We need the piece that joins a swivel castor to the underside of a machine stand, so that the machine can be rolled into place before it is set down on its feet.

The stand's lower rail is mild steel square tube, 80 mm wide with a 3 mm wall and 6 mm corner radii. Its underside is the datum, 128 mm above the floor once the machine stands on its feet. The castor is 108 mm high. It has an M12 stem 10 mm long, seats on a 46 mm hexagon, and its wheel trails the stem by 36 mm in any direction. With the machine on its feet, the wheel must hang at least 5 mm clear.

The machine weighs about 400 kg. On an uneven floor two diagonal castors may carry it all, so allow 2,000 N on one. The stand is powder-coated complete. Quantity: 200 a year.

The rail's 3 mm wall would give an M12 thread less than two turns, so the thread needs its own thickness. I use a 12 mm plate of S235, which welds to the rail. The 10 mm stem gets 5.7 turns and ends 2 mm short of the tube. The wheel then hangs 128 − 12 − 108 = 8 mm off the floor.

The plate is 80 mm wide, flush with the rail. The rail's rounded lower edges leave a groove along each side that takes the weld. Along the rail it is 110 mm long, because the trailing wheel tips it with 2,000 N x 36 mm = 72 N·m, and longer seams carry that at a lower force per millimetre.

Laser cutting gives the outline with its 6 mm corners. The hole is drilled and tapped right through, so no chips stay in a blind bottom.

The model, in CadQuery:

```python
"""Castor pad. z = 0 is the lower face, on which the castor seats; the rail's underside, the brief's datum, is at z = 12. The rail runs along y."""

import cadquery as cq

TUBE = 80
TUBE_CORNER = 6
PAD = 12
FOOT_THREAD = 12
CASTOR_PAD = (TUBE, 2 * 55, PAD)

part = (
    cq.Workplane("XY")
    .box(*CASTOR_PAD, centered=(True, True, False))
    .edges("|Z")
    .fillet(TUBE_CORNER)
    .faces(">Z")
    .workplane(origin=(0, 0, PAD))
    .hole(FOOT_THREAD)
)

result = part
```
